Two links tie the pump lever of a hydraulic jack to its base and rock as the lever moves. Distances are from the lower pin's centre and the plane midway between the links.

- Pins: 7 mm, 68 mm apart.
- Lower joint: a base lug 11.2 mm wide with an 8 mm radius round the pin, and a ledge 9.9 mm below the pin. The links' outer faces must be 16.9 mm apart to suit a standard pin.
- Upper joint: the links go inside lever cheeks 11.6 mm apart, with a 5.6 mm spacer between them.
- At the top of the stroke the lever's tail stops on the link's edge, 7.5 mm from the line of the pins.
- Pull: up to 2.8 kN on each link, at every pump stroke.
- 100,000 a year, painted, for outdoor use.

The links lie outside the lug at the bottom and inside the cheeks at the top, so each steps inwards by 2.76 mm. A joggle in sheet does this with one thickness, and the same piece turned round serves the other side.

The joggle begins 11 mm above the lower pin, past the lug's round top. Its 12° bends have a 7 mm inside radius.

The step puts the pull off the sheet's middle by up to 1.7 mm. In a strip 15 by 2.66 mm that gives about 270 MPa of bending on top of 70 MPa of tension. So the link is C45, pierced, notched and joggled in a progressive die, then hardened to 38 HRC.

The ends have a 7.5 mm radius and clear the ledge as the link rocks. The holes are 7.2 mm, for free turning.

The part in OpenSCAD (millimetres):

```openscad
// Link.

$fn = 96;

PIN_D = 7;
PIN_PLAY = 0.2;
SOCKET_T = 2.66;
SOCKET_GAP = 11.6;
LINK_L = 68;
LINK_W = 15;
LINK_T = 2.66;
JOGGLE_Z = 11;
JOGGLE_ANGLE = 12;
JOGGLE_R = 7;
GRIP = SOCKET_GAP + 2 * SOCKET_T;

// The straight between two opposite bends that set a sheet over by offset.
function joggle(offset, angle, radius, thickness) =
    (offset - (2 * radius + thickness) * (1 - cos(angle))) / sin(angle);

LINK_X = SOCKET_GAP / 2 - 0.1 - LINK_T / 2;
LINK_SET = GRIP / 2 - LINK_T / 2 - LINK_X;
LINK_RUN = joggle(LINK_SET, JOGGLE_ANGLE, JOGGLE_R, LINK_T);

// Bend centres and radii
c = cos(JOGGLE_ANGLE);
s = sin(JOGGLE_ANGLE);
outer_r = JOGGLE_R + LINK_T;
middle_r = JOGGLE_R + LINK_T / 2;
x1 = LINK_X + LINK_SET - middle_r;
z1 = JOGGLE_Z;
x2 = LINK_X + middle_r;
z2 = JOGGLE_Z + 2 * middle_r * s + LINK_RUN * c;

// Points of an arc about (x, z) from angle a to angle b
function arc(x, z, r, a, b, steps = 8) =
    [for (i = [0:steps]) let (t = a + (b - a) * i / steps) [x + r * cos(t), z + r * sin(t)]];

// The joggled sheet, seen from the side
module strip() {
    rotate([90, 0, 0])
        linear_extrude(2 * LINK_W, center = true)
            polygon(concat(
                [[x1 + outer_r, -LINK_W]],
                arc(x1, z1, outer_r, 0, JOGGLE_ANGLE),
                arc(x2, z2, JOGGLE_R, 180 + JOGGLE_ANGLE, 180),
                [[x2 - JOGGLE_R, z2 + LINK_L], [x2 - outer_r, z2 + LINK_L]],
                arc(x2, z2, outer_r, 180, 180 + JOGGLE_ANGLE),
                arc(x1, z1, JOGGLE_R, JOGGLE_ANGLE, 0),
                [[x1 + JOGGLE_R, -LINK_W]]
            ));
}

// The round-ended outline with its pin holes
module outline() {
    rotate([90, 0, 90])
        linear_extrude(GRIP)
            difference() {
                hull()
                    for (y = [0, LINK_L])
                        translate([0, y]) circle(d = LINK_W);
                for (y = [0, LINK_L])
                    translate([0, y]) circle(d = PIN_D + PIN_PLAY);
            }
}

intersection() {
    strip();
    outline();
}
```
